Between a drone's tail and its cruise motor sits this part, which must let the motor come off from outside. Take the motor's mounting face and axis as datum. The motor's base is 49 mm across, with four M4 threads on a 30 mm circle. The tail offers a plastic ring with a bore of 50.2 mm, 12 mm deep, ending in a shoulder with a 44 mm opening; four M3 clearance holes come in radially, 7.5 mm from the face. An angle sensor must look at the shaft's end from inside, within 0.5 mm of the axis; it has an 11.85 mm spigot and two M2 screws 17 mm apart. Three leads of 3.5 mm and the motor's cooling air pass through. Torque peaks at 2.4 N m, and thrust presses toward the shoulder. One per aircraft, 200 a year.

The motor's screws need a hard seat that does not creep or soften with heat, so the part is aluminium 6061-T6. It is round, and is turned as a cup 50 mm across and 12 mm long, then drilled in a jig.

Thrust goes through the rim into the shoulder. The four radial M3 screws carry the torque, 2.4 N m / 25 mm / 4 = 24 N each. Their threads have the full 4 mm of wall, midway between rim and floor.

The 3 mm floor takes the motor on four 4.5 mm holes. Four vents of 11.5 mm lie between them for leads and air, leaving webs of about 3.5 mm.

A 12 mm hole in the centre locates the sensor's spigot within 0.08 mm. The motor can sit 0.25 mm off in its holes, so the total stays near 0.33 mm, inside the 0.5 allowed. Two tapped M2 holes lie on a diagonal, between the vents. Outer edges have 0.5 mm chamfers, which help the cup into its bore.

The model, in CadQuery:

```python
"""Pusher mount. The motor bolts to this cup, metal on metal; its leads and cooling air pass the large holes. The encoder is screwed to its floor from inside."""

import cadquery as cq

PUSHER_BOLTS = 30  # circle of four M4
MOUNT_D, MOUNT_BORE, MOUNT_LONG, MOUNT_FLOOR = 50, 42, 12, 3  # the pusher's cup
MOUNT_CHAMFER = 0.5  # on both of its outer edges
MOUNT_VENT = 11.5
MOUNT_SCREW_AT = 7.5
MOUNT_CENTRE = 12  # the hole in its floor, which centres the encoder
ENCODER_BOLTS, ENCODER_THREAD, ENCODER_TURN = 17, 2, 45  # two screws, between the vents

MOUNT_TURNS = (45, 135)  # each drills both sides of the wall
MOUNT_PROFILE = ((MOUNT_CENTRE / 2, 0), (MOUNT_D / 2 - MOUNT_CHAMFER, 0), (MOUNT_D / 2, -MOUNT_CHAMFER), (MOUNT_D / 2, MOUNT_CHAMFER - MOUNT_LONG),
                 (MOUNT_D / 2 - MOUNT_CHAMFER, -MOUNT_LONG), (MOUNT_BORE / 2, -MOUNT_LONG), (MOUNT_BORE / 2, -MOUNT_FLOOR), (MOUNT_CENTRE / 2, -MOUNT_FLOOR))

cup = (
    cq.Workplane("XZ")
    .polyline(MOUNT_PROFILE)
    .close()
    .revolve(360, (0, 0, 0), (0, 1, 0))
    .copyWorkplane(cq.Workplane("XY"))
    .polarArray(PUSHER_BOLTS / 2, 45, 360, 4)
    .hole(4.5)
    .polarArray(PUSHER_BOLTS / 2, 0, 360, 4)
    .hole(MOUNT_VENT)
    .polarArray(ENCODER_BOLTS / 2, ENCODER_TURN, 360, 2)
    .hole(ENCODER_THREAD)
)

screw = cq.Workplane("YZ", origin=(0, 0, -MOUNT_SCREW_AT)).circle(1.5).extrude(MOUNT_D, both=True)
for turn in MOUNT_TURNS:
    cup = cup.cut(screw.rotate((0, 0, 0), (0, 0, 1), turn))

result = cup
```
